We need the first gear after the track motor of a pool cleaner, running in pool water at 115 rpm. It passes on 1 N m, with peaks of 1.3 N m.

Datum: z along the shaft, outward, with 0 at the inner face of the mating gear.
- Mating gear: 30 teeth, module 2, 20°, profile shift −0.3, 8 wide, centres 42 apart.
- Bearing: plastic bush, bore 15.3 narrowing inward by 0.6° a side, from z −13.8 to −0.3.
- Drive: a steel sleeve, 11.2 mm with flats 9.2 across, from z −23 to −11. It must stay fixed in your part; it slides on the 8 mm motor shaft.
- The shaft ends at z −12 and carries a shoulder screw: shoulder 5 × 6, head 9 mm. The motor may stand 1 mm off either way.
- The motor's seal housing ends at z −31.

Quantity: 40,000 a year, two per machine.

Centres of 42 mm with a 30-tooth gear of module 2 leave 12 teeth. So few would be undercut, which a profile shift of +0.3 prevents; it also balances the gear's −0.3.

Acetal runs wet without grease and moulds accurately, and the part is injection moulded round the steel sleeve. At the peak the tooth force is 1.3 N m / 12 mm = 108 N, and the root sees about 108 / (8 × 2 × 0.25) = 27 MPa. The sleeve's flats press the acetal with up to about 16 MPa, and at least 1.6 mm of acetal surrounds it.

The journal is 15 mm, narrows with the bush, and runs in to z −30. Inside, a 4 mm web floats on the screw's 6 mm shoulder, which gives the 1 mm each way that the motor's position needs. The bore's mouth widens from 8.4 to 9.9 mm to guide the shaft in.

The part in CadQuery (millimetres):

```python
"""Pinion. Its long hub runs in the side plate's bush, and is moulded round the sleeve"""

import math
import cadquery as cq

FINE = 0.6  # degrees, on ribs, bosses and bores
MODULE, PRESSURE, BACKLASH, SHIFT = 2, 20, 0.3, 0.3
PINION_TEETH = 12
GEAR_X = 155  # z = 0 lies this far from the machine's middle, from which PINION_X and MOTOR_SHAFT_END count too
GEAR_W = 8
JOURNAL = 15
PINION_X = 125
MOTOR_SHAFT_END = 143
SHAFT_D = 8
SHAFT_FLATS = 6
PINION_SLEEVE = (1.55, 12)
SHOULDER, END_FLOAT = (5, 6), 1  # of the pinion's screw, on which its web floats this far each way


def tan(degrees):
    return math.tan(math.radians(degrees))


def polar(r, degrees):
    return r * math.cos(math.radians(degrees)), r * math.sin(math.radians(degrees))


def turned(profile):
    """A body of revolution about z from (radius, height) points."""
    return cq.Workplane("XZ").polyline(profile).close().revolve(360, (0, 0), (0, 1))


def involute(teeth, shift, thinner, tip, root):
    """The outline of a spur gear, with a tooth on +x."""
    pitch = MODULE * teeth / 2
    base = pitch * math.cos(math.radians(PRESSURE))
    unrolled = lambda r: math.sqrt(max((r / base) ** 2 - 1, 0)) - math.acos(min(base / r, 1))
    thick = MODULE * (math.pi / 2 + 2 * shift * tan(PRESSURE)) - thinner
    half = lambda r: math.degrees(thick / (2 * pitch) + unrolled(pitch) - unrolled(r))
    start = max(base, root)
    radii = [start + (tip - start) * f for f in (0, 0.15, 0.4, 0.7, 1)]
    wire = cq.Workplane("XY").moveTo(*polar(start, -half(start)))
    for k in range(teeth):
        at, following = 360 * k / teeth, 360 * (k + 1) / teeth
        wire = (
            wire.spline([polar(r, at - half(r)) for r in radii[1:]], includeCurrent=True)
            .threePointArc(polar(tip, at), polar(tip, at + half(tip)))
            .spline([polar(r, at + half(r)) for r in radii[-2::-1]], includeCurrent=True)
            .threePointArc(polar(root, (at + following) / 2), polar(start, following - half(start)))
        )
    return wire.close()


def spur(teeth, shift):
    pitch = MODULE * teeth / 2
    return involute(teeth, shift, BACKLASH / 2, pitch + MODULE * (0.9 + shift), pitch - MODULE * (1.25 - shift))


def hub(end):
    """The journal of a pinion or wheel, from its shoulder at z = 0 inward to z = end - GEAR_X."""
    tip = JOURNAL / 2 - (GEAR_X - end - 0.6) * tan(FINE)
    return turned([(0, 0), (JOURNAL / 2, 0), (tip, end - GEAR_X + 0.6), (tip - 0.6, end - GEAR_X), (0, end - GEAR_X)])


def screw_seat(floor, top, hole=4.4, well=8.6):
    """The hollow over a web at z = floor, with the hole for the M4 screw that holds a hub on its shaft."""
    hollow = turned([
        (0, floor),
        (well / 2, floor),
        (well / 2 + (3 - floor) * tan(FINE), 3),
        (12.6 / 2, 3),
        (12.6 / 2 + (top + 1 - 3) * tan(FINE), top + 1),
        (0, top + 1),
    ])
    return hollow.union(cq.Workplane("XY", origin=(0, 0, floor - 5)).circle(hole / 2).extrude(6))


def flatted(start, end, grow=0.05):
    """A motor's shaft with its two flats across x, grown all round."""
    plane = cq.Workplane("XY", origin=(0, 0, start))
    flats = plane.rect(SHAFT_FLATS + 2 * grow, 18 + 2 * grow).extrude(end - start)
    return plane.circle(SHAFT_D / 2 + grow).extrude(end - start).intersect(flats)


PINION_WEB = (MOTOR_SHAFT_END + END_FLOAT - GEAR_X, MOTOR_SHAFT_END + SHOULDER[1] - END_FLOAT - GEAR_X)

wall, length = PINION_SLEEVE
mouth, foot = PINION_X - GEAR_X, PINION_WEB[0] - length
mouth_r = SHAFT_D / 2 + 0.2

result = (
    spur(PINION_TEETH, SHIFT)
    .extrude(GEAR_W)
    .union(hub(PINION_X))
    .cut(flatted(PINION_WEB[0], foot, 0.05 + wall))
    .cut(turned([(0, foot), (mouth_r, foot), (mouth_r + (foot - mouth) * tan(6), mouth), (0, mouth)]))
    .cut(screw_seat(PINION_WEB[1], GEAR_W, SHOULDER[0] + 0.5, 9.6))
)
```
